- Holds a cable tie that takes the pull off a loom where it leaves a steel wall on a mower. Three per machine, 1,500 a year.
- The loom runs square to the wall, alongside this part. The tie's centre is 24 mm from the wall.
- Cable tie: 4.8 mm wide.
- Bundles: 32 mm across at two places, 19 mm at the third.
- At the tightest place, the face toward the loom is 16 mm from a parallel side plate.
- Load: a 200 N tug along the loom. At the 19 mm bundle it pulls away from the wall. At the two 32 mm bundles it pulls toward the wall, as the loom goes out through a hole in it, beside this part. The tie must not slip off.
- Engine vibration, and some damp.

The tug runs along the part. At the smaller bundle it pulls away from the wall, so the part needs a neck for the tie and a head that the tie can't pass. A flat laser-cut piece of 4 mm S235, welded by its end, gives both without a bend or a screw.

The neck is 12 mm wide and runs to 26.7 mm from the wall. That is the far edge of a tie centred at 24 mm, plus 0.3 mm. There the head begins. It stands out 4 mm on each side, to 20 mm, and ends at 34 mm. Its outer corners are rounded at 3 mm.

At the two larger bundles the tug pulls toward the wall, so the tie needs a stop on that side too. On a neck that starts at the wall, the tie can slide 24 − 2.4 = 21.6 mm before it meets the wall, and until then the loom's ends can take the pull. So the part is 20 mm wide from the wall out to 21.3 mm, and the neck starts there. That leaves the tie a notch 5.4 mm long between two shoulders.

The larger loom's axis is 18 mm off the neck's middle, so a 200 N tug can bend the neck to 200 × 18 ÷ (12 × 4² ÷ 6) = 113 MPa, about half its yield. Lying flat beside the loom, it takes 4 mm of the 16 mm to the side plate and leaves 12 mm to thread the tie.

The part in build123d (millimetres):

```python
"""Tie lug. Its shoulders keep the cable tie from sliding either way"""

from itertools import pairwise
from math import dist
from build123d import *

PLATE = 4
TIE_LUG = (34, 12)
TIE_AT = 24
TIE_W = 4.8


def outline(points, arcs=None):
    """A face through points (x, y) or (x, y, corner radius); arcs gives the radius of the side that follows a point."""
    with BuildSketch() as s:
        with BuildLine():
            for k, (a, b) in enumerate(pairwise([*points, points[0]])):
                RadiusArc(a[:2], b[:2], arcs[k]) if k in (arcs or {}) else Line(a[:2], b[:2])
        make_face()
        rounded = [p for p in points if len(p) == 3]
        for r in sorted({p[2] for p in rounded}):
            fillet([v for v in s.vertices() if any(p[2] == r and dist(p[:2], (v.X, v.Y)) < 0.01 for p in rounded)], r)
    return s.sketch


def flat(face, t):
    """A plate about its middle plane."""
    with BuildPart() as p:
        with BuildSketch():
            add(face)
        extrude(amount=t / 2, both=True)
    return p.part


length, half = TIE_LUG[0], TIE_LUG[1] / 2
near, far = (TIE_AT + e * (TIE_W / 2 + 0.3) for e in (-1, 1))  # the neck's ends, with a shoulder at each
side = [(0, -half - 4), (near, -half - 4, 1), (near, -half), (far, -half), (far, -half - 4, 1), (length, -half - 4, 3)]

result = flat(outline(side + [(x, -y, *r) for x, y, *r in side[::-1]]), PLATE)
```
